- The handle at the end of a pool robot's retrieval cord. It drifts on the surface until someone catches it with a pole.
- Pole hook: up to 20 mm across, arriving from any direction.
- Cord: 2.5 mm polyester, 3 m long, ended with a knot in this part. Its pull should pass through the part's middle.
- Spare cord: about half a metre must be stowed on the part.
- Load: 90 N, when the robot is lifted full of water.
- Must float by itself, in sun and chlorinated water, 5 to 35 °C.
- Size is limited by the hand.
- Needed: 30,000 a year.

Floating by itself suggests polypropylene, which is lighter than water and, as a copolymer, tough at 5 °C. Plain polypropylene turns brittle in the sun and could then break under the lift, so the grade must be UV-stabilised for outdoor use. I mould frame and spool as one piece.

A triangle with 76 mm sides offers the hook a corner to settle in however it arrives. A 28 mm circle fits inside. With a 10 mm knot against the cord's bar about 21 mm stays free, just enough for a 20 mm hook.

The bars are 8 x 8 mm, grooved from both faces to leave 2 mm flanges and a 2.2 mm web, so there is little thick plastic to sink. The middle of the cord's bar stays solid. At 90 N, with stiff corners and a 62 mm span, it carries 90 x 62/8 = 700 N mm. At the cord's hole that gives about 14 MPa, to be confirmed by a pull test.

The cord passes through a spool on that bar, in a hole of about 3.5 mm, and is knotted inside the triangle. The spool's 7.8 mm neck and 26 mm flange have room for about 0.6 m of cord.

The part in CadQuery (millimetres):

```python
"""Grab frame."""

import math
import cadquery as cq

PIN_DRAFT = 0.55
CORD_D = 2.5
GRAB_SIDE = 76
GRAB_BAR = 8
GRAB_H = 8
SPOOL_D = 26


def tan(degrees):
    return math.tan(math.radians(degrees))


GRAB_IN = GRAB_SIDE / 2 * tan(30)  # from the middle to a side
GRAB_END = -GRAB_IN - 11


def triangle(z, inset):
    """The frame's triangle at height z, set in by inset, with sharp corners."""
    return cq.Workplane("XY", origin=(0, 0, z)).polygon(3, 4 * (GRAB_IN - inset))


def grab_bore():
    length = -GRAB_IN + GRAB_BAR + 0.5 - (GRAB_END - 1)
    return (
        cq.Workplane("YZ", origin=(GRAB_END - 1, 0, 0))
        .circle((CORD_D + 1.2) / 2)
        .extrude(length, taper=PIN_DRAFT)
    )


def make_grab_frame():
    """A triangle for the pole's hook, with a spool for spare cord on its -x side."""
    # upper half of the triangle and its opening
    half = triangle(0, 3).offset2D(3).extrude(GRAB_H / 2, taper=1.5)
    opening = (
        triangle(GRAB_H, GRAB_BAR - GRAB_H * tan(1.5))
        .extrude(-GRAB_H, taper=1.5)
        .edges("not #Z")
        .fillet(0.3)
    )

    # groove along the bars, left solid behind the spool
    depth = GRAB_H / 2 - 1.1
    island = (
        triangle(1.1, GRAB_BAR - 2 - depth * tan(1))
        .extrude(depth, taper=1)
        .edges("not #Z")
        .fillet(0.3)
    )
    groove = (
        triangle(GRAB_H / 2, 3)
        .offset2D(1)
        .extrude(-depth, taper=1)
        .cut(island)
        .cut(cq.Workplane("XY").box(40, 7.6, 18).translate((-20, 0, 0)))
    )
    frame = half.cut(opening).cut(groove).mirror("XY", union=True)

    # spool, turned about the x axis
    profile = (
        cq.Sketch()
        .polygon([
            (-GRAB_IN + 1, 0),
            (-GRAB_IN + 1, 3.9),
            (GRAB_END + 3, 3.9),
            (GRAB_END + 2.3, SPOOL_D / 2),
            (GRAB_END + 0.4, SPOOL_D / 2),
            (GRAB_END, 0),
            (-GRAB_IN + 1, 0),
        ])
        .vertices(cq.selectors.NearestToPointSelector((GRAB_END + 3, 3.9, 0)))
        .fillet(1)
        .reset()
        .vertices(">Y")
        .fillet(0.8)
        .reset()
    )
    spool = cq.Workplane("XY").placeSketch(profile).revolve(360, (0, 0, 0), (1, 0, 0))
    return frame.union(spool).cut(grab_bore())


result = make_grab_frame()
```
